An off-road camera buggy has a flat 1.5 mm steel floor whose underside is 408 mm above the road. Its frame is weak in bending along the cab, and stones strike it from below. A pair of members under the floor, one each side of the centreline, must cure both.

- Run under the floor from at least 400 mm to 2,300 mm behind the front axle; the floor itself spans 294 to 2,330 mm.
- Bending: 4.0 kN m in each member, from four people at mid-wheelbase on a 3 g landing.
- Leave at least 280 mm to the road.
- Screws are reached from below through 22 mm holes, centred 32 mm and 120 mm from the centreline. Keep them open.
- The vehicle slides forwards and backwards over rocks and ruts.
- Mud and standing water.
- Six a year.

The screw holes leave a lane from 43 to 109 mm off the centreline. A 50 mm wide section centred at 75 mm fits it, with 7 mm free inside and 9 mm outside. Height is freer, so I stand an 80 × 50 × 3 mm box section on edge. It has a section modulus of 15,700 mm³, so 4.0 kN m gives 255 MPa, against 355 MPa for S355. Its underside is then 328 mm above the road.

Stock box section needs only sawing and a plate on each end. Both ends are mitred at 45°, with the long side up: 1,940 mm against the floor and 1,780 mm below. The slopes let the rail ride up over a rock in either direction, where a square end would catch. The long top side also gives the longest seam to the floor. The rail is welded on and powder coated with the frame.

Open ends would scoop up mud and water, and the powder hardly reaches the steel inside so long a tube. A stone narrower than the 44 mm mouth could also catch on the lower wall. So a 3 mm plate of S355, 46 × 107 mm, closes each slope and is welded on all round, which keeps water off the bare steel inside. The slope itself measures 50 × 113 mm. A plate of that size would stand 2 mm below the rail, and its top weld would hold the rail off the floor. The smaller one leaves a rim of sawn wall for the weld, 2 mm wide at the sides and 3 mm at the top and bottom.

The model, in FreeCAD:

```python
"""Skid rail. z runs rearward along it and +x is up; the origin is in the middle of the section, 420 mm behind the front axle."""

import math

import FreeCAD as App
import Part
from FreeCAD import Vector

CAB_END = 2340
SKID_RAIL = (80, 50, 3, 4)
SKID_START = 380
END_PLATE, END_PLATE_T = (46, 107), 3  # across the rail and along its slope; the rim left round it takes the weld


def rounded_bar(w, h, r, z, length):
    """A bar along z, centred on the axis, with its long edges rounded."""
    bar = Part.makeBox(w, h, length, Vector(-w / 2, -h / 2, z))
    edges = [e for e in bar.Edges if abs(e.Vertexes[0].Z - e.Vertexes[1].Z) > 1]
    return bar.makeFillet(r, edges)


def mitre_ends(tube, w, h, length, start, end):
    """Saws a tube along z through z = 0 and z = length; a mitre moves the cut up on the +x side."""
    low = w * math.tan(math.radians(start))
    high = w * math.tan(math.radians(end))
    outline = Part.makePolygon([
        Vector(-w, -h, -low),
        Vector(w, -h, low),
        Vector(w, -h, length + high),
        Vector(-w, -h, length - high),
        Vector(-w, -h, -low),
    ])
    return tube.common(Part.Face(outline).extrude(Vector(0, 2 * h, 0)))


section = SKID_RAIL
length = CAB_END - 20 - SKID_START - SKID_RAIL[0]
start = -45
end = 45

w, h, wall, r = section
outer = rounded_bar(w, h, r, -w, length + 2 * w)
inner = rounded_bar(w - 2 * wall, h - 2 * wall, r - wall, -w, length + 2 * w)
tube = mitre_ends(outer.cut(inner), w, h, length, start, end)

plates = []
across, along = END_PLATE
for z, angle in ((0, 180 - start), (length, -end)):  # a plate closes each slope
    plate = Part.makeBox(along, across, END_PLATE_T, Vector(-along / 2, -across / 2, 0))
    plate.rotate(Vector(0, 0, 0), Vector(0, 1, 0), angle)
    plate.translate(Vector(0, 0, z))
    plates.append(plate)

result = tube.multiFuse(plates)
Part.show(result)
```
